This panel closes the oven's lower rear and carries its connections. Take x from the middle, positive to the right seen from the front, and z from the floor.

It lies on the frame between lips at x ±416, from z 142.5 to the next panel at 688.5. Frame threads, M5: x ±401 at z 180, 400, 620; x −260, 0, 260 at z 676.5.

The pump, 330 wide about x 116, slides out at z 144. Its 25.4 mm exhaust pipe leaves at x 0, z 630. An outside hatch covers x −88 to 308, up to z 670, with M5 screws at x −79 and 299, z 180, 400, 620.

Fittings:
- mains inlet, 56 mm, x −310, z 230, M5 on a 60 mm square
- switch, 12 mm, x −310, z 610, M4 on 48 mm
- M22 socket, x −275, z 365
- M16 unions, x 350, z 235, 290, 345
- M6 earth stud, x −215, z 560

Sixty yearly.

The pump decides this panel's shape. Its opening runs from x −70 to 290, which leaves 21 and 9 mm beside the pump, and it is open at the bottom: a sill would stand in the way of a pump that slides out at floor level. The opening reaches up to z 652, so the exhaust pipe passes through the hatch and not through the panel. The hatch overlaps the edge by 18 mm.

That leaves a bridge only 36 mm high above the opening. The frame backs it, and two of the top screws, at x 0 and 260, hold it flat.

The panel is 1.52 mm DC01 steel, 831 × 545 mm, laser cut flat and powder coated. Such sheet holds less than two turns of an M5 thread. The hatch and the mains inlet therefore get 6.4 mm holes for pressed-in nuts, which stay put when the screws are driven from outside. The earth stud is pressed into a 6 mm hole, and its seat is masked from the paint.

The model, in FreeCAD:

```python
"""Service panel."""

import FreeCAD as App
import Part
from FreeCAD import Vector

BOTH = (-1, 1)
T = 1.52
TUBE = 50.8
TUBE_FLAT = 25.4
M5_CLEAR = 5.5
CLINCH_HOLE = 6.4
M16_PANEL = 16.5
M22_PANEL = 22.5
WIDTH = 880
DEPTH = 1270
SIDE_X = WIDTH / 2
CASTOR_H = 79
PAD_T = 12.7
BASE_Z = CASTOR_H + PAD_T
BASE_TOP = BASE_Z + TUBE
POST_X = SIDE_X - T - TUBE / 2
DECK_Z = 690
DECK_UNDER = DECK_Z - T - TUBE_FLAT
REAR_SPLIT_Z = DECK_UNDER + TUBE / 2
SKIN_LIP, SCREW_ROW = 24, 12
INFILL_X = SIDE_X - SKIN_LIP - 0.5  # roof, fascia and rear panels lie between the lips of the side skins
HATCH_X, HATCH_W, HATCH_Z0, HATCH_Z1, HATCH_LAP = 110, 360, BASE_TOP - 10, 652, 18  # the pump leaves through this opening, which has no sill
BOARD_X = -230
WIREWAY_ZS = (365, 580)
INLET_CUT = 56
WAY_PITCH = 11
SUPPLY_ZS = [235 + 5 * WAY_PITCH * k for k in range(3)]  # nitrogen, water in, water out
ISOLATOR = Vector(-310, DEPTH, 610)
MAINS_INLET = Vector(-310, DEPTH, 230)
NETWORK_SOCKET = Vector(BOARD_X - 45, DEPTH, WIREWAY_ZS[0])
UNIONS = [Vector(350, DEPTH, z) for z in SUPPLY_ZS]
LOW_ZS = (180, 400, 620)
ACROSS = (-260, 0, 260)
SERVICE_SCREWS = [Vector(s * (POST_X - SCREW_ROW), DEPTH, z) for s in BOTH for z in LOW_ZS] + [Vector(x, DEPTH, REAR_SPLIT_Z - SCREW_ROW) for x in ACROSS]
PANEL_STUDS = [Vector(-215, DEPTH, 560)]  # clinched: service panel
HATCH_SCREWS = [Vector(HATCH_X + s * (HATCH_W + HATCH_LAP) / 2, DEPTH, z) for s in BOTH for z in LOW_ZS]
INLET_HOLES = [Vector(s * 30, 0, k * 30) for s in BOTH for k in BOTH]
INLET_SCREWS = [MAINS_INLET + hole for hole in INLET_HOLES]
ISOLATOR_HOLES = [Vector(s * 24, 0, k * 24) for s in BOTH for k in BOTH]


def oblong(width, height, radius, x, z, start, end):
    """A plate centred on x and z, from start to end in y, with rounded corners."""
    box = Part.makeBox(width, end - start, height, Vector(x - width / 2, start, z - height / 2))
    corners = [e for e in box.Edges if e.BoundBox.YLength > (end - start) / 2]
    return box.makeFillet(radius, corners)


def drilled(shape, places, diameter):
    """Holes along y, right through the sheet."""
    holes = [Part.makeCylinder(diameter / 2, T + 2, place + Vector(0, 1, 0), Vector(0, -1, 0)) for place in places]
    return shape.cut(holes)


panel = oblong(2 * INFILL_X, REAR_SPLIT_Z - BASE_TOP - 1, 2, 0, (REAR_SPLIT_Z + BASE_TOP) / 2, DEPTH - T, DEPTH)
panel = drilled(panel, SERVICE_SCREWS, M5_CLEAR)
panel = drilled(panel, UNIONS, M16_PANEL)
panel = panel.cut(oblong(HATCH_W, HATCH_Z1 - HATCH_Z0, 8, HATCH_X, (HATCH_Z0 + HATCH_Z1) / 2, DEPTH - T - 1, DEPTH + 1))
panel = drilled(panel, [MAINS_INLET], INLET_CUT)
panel = drilled(panel, HATCH_SCREWS + INLET_SCREWS, CLINCH_HOLE)
panel = drilled(panel, [NETWORK_SOCKET], M22_PANEL)
panel = drilled(panel, [ISOLATOR], 12)
panel = drilled(panel, [ISOLATOR + hole for hole in ISOLATOR_HOLES], 4.5)
panel = drilled(panel, PANEL_STUDS, 6)  # clinch stud

result = panel
Part.show(result)
```
